- The backbone inside a robot's 27 inch display: it joins panel, housing and the two tilt lugs. 20 a year.
- Datum: the panel's centre, x across, y up, seen from the front.
- Panel: VESA 100, M4, on bosses. Its socket at (-25, 130) faces backward.
- Housing: a pocket 570 x 340, with M4 inserts at x = ±90 and ±220, y = ±163.
- Lugs: M5 threads at x = ±43.5, y = -28, 0 and 28. Their distance must be adjustable by half a millimetre.
- Behind it hang, on M3 screws, a computer (holes 142 x 80 apart, centre -165, 50), two speakers (holes 112 apart, centres ±170, -130) and a lead clamp (-70, -72).
- A 4.5 mm spring leg enters at (13.9, 14).
- A 30 N press at the top edge, 214 up, may move that edge by 1 mm through this part's bending.

Everything mounts on one plane, so a flat laser-cut plate is enough: 568 × 338 mm of 5052-H32.

Stiffness matters more than strength. A press of 30 N at the top edge puts 6.4 N m into the middle, between screw rows 326 mm apart. With 4 mm of plate this moment tilts the edge back by 0.43 mm, and the 30 N itself bends the plate between the rows by another 0.25 mm. So the edge moves about 0.7 mm of the 1 mm allowed, even without counting the lugs' own stiffness.

The middle, about 230 mm wide, therefore stays whole round the lugs. Five windows elsewhere save about 0.7 kg, and one of them lets the panel's socket through.

The lug holes are slots, 7 × 5.5 mm, so each lug can shift by 1 mm either way on its M5 screws. The spring leg gets a 6 mm hole, set so that the leg lies against its upper side. Nine M3 clinch nuts take the units behind, since nobody can reach the front once the panel is on. Their seats are drilled for a close fit.

The model, in CadQuery:

```python
"""Display frame."""

import cadquery as cq

SETTING = 7
POST_W = 65
TILT = 25
CHEEK_T = 5
FRICTION_T = 2
FRICTION_SINK = 1
BALANCE_WIRE = 4.5
BALANCE_R = 14
BALANCE_PITCH = 4.7
BALANCE_COILS = 6
BALANCE_X = 14
LUG_T = 10
LUG_SCREWS = (-28, 0, 28)
LUG_X = POST_W / 2 + CHEEK_T + FRICTION_T - FRICTION_SINK + LUG_T / 2
FRAME = (568, 338)
FRAME_T = 4
FRAME_WINDOWS = ((190, 20, 140, 220), (-165, 65, 105, 130), (-190, -50, 140, 80), (-12, 133, 64, 30), (0, -120, 160, 54))  # the middle stays whole, for the lugs
LEG_HOLE = 6
FRAME_SCREWS = [(sx * x, sy * 163) for sx in (-1, 1) for sy in (-1, 1) for x in (90, 220)]
VESA = [(sx * 50, sy * 50) for sx in (-1, 1) for sy in (-1, 1)]  # VESA 100
PLAYER_AT = (-165, 50)
PLAYER_HOLES = [(sx * 71, sy * 40) for sx in (-1, 1) for sy in (-1, 1)]
SPEAKERS = [(-170, -130), (170, -130)]
SPEAKER_HOLES = [(-56, 0), (56, 0)]
LEAD_CLAMP_AT = (-70, -72)
CLEAR = {2: 2.4, 3: 3.4, 4: 4.5, 5: 5.5, 6: 6.6, 8: 9}
CLINCH_HOLE = {3: 4.2, 4: 5.4}


def rounded_plate(x, y, w, h, r):
    return cq.Workplane("XY", origin=(x, y, 0)).rect(w, h).extrude(FRAME_T).edges("|Z").fillet(r)


BALANCE_ANGLE = 360 * BALANCE_COILS - TILT  # from leg to leg
LEG_X = BALANCE_PITCH * BALANCE_ANGLE / 360 - BALANCE_X  # where its front leg enters the display
LUG_FEET = [(s * LUG_X, y) for s in (-1, 1) for y in LUG_SCREWS]
PLAYER_FEET = [(PLAYER_AT[0] + x, PLAYER_AT[1] + y) for x, y in PLAYER_HOLES]
SPEAKER_FEET = [(u + x, v + y) for u, v in SPEAKERS for x, y in SPEAKER_HOLES]
FRAME_NUTS = [*PLAYER_FEET, *SPEAKER_FEET, LEAD_CLAMP_AT]

frame = rounded_plate(0, 0, *FRAME, 8)
for x, y, w, h in FRAME_WINDOWS:
    frame = frame.cut(rounded_plate(x, y, w, h, 12))

frame = (
    frame.faces(">Z")
    .workplane(origin=(0, 0, 0))
    .pushPoints(FRAME_SCREWS + VESA)
    .hole(CLEAR[4])
    .pushPoints(FRAME_NUTS)
    .hole(CLINCH_HOLE[3])
    .pushPoints([(LEG_X, BALANCE_R - (LEG_HOLE - BALANCE_WIRE) / 2)])
    .hole(LEG_HOLE)
    # Slots along x, in which a screw can be set.
    .pushPoints(LUG_FEET)
    .slot2D(SETTING, CLEAR[5])
    .cutThruAll()
)

result = frame
```
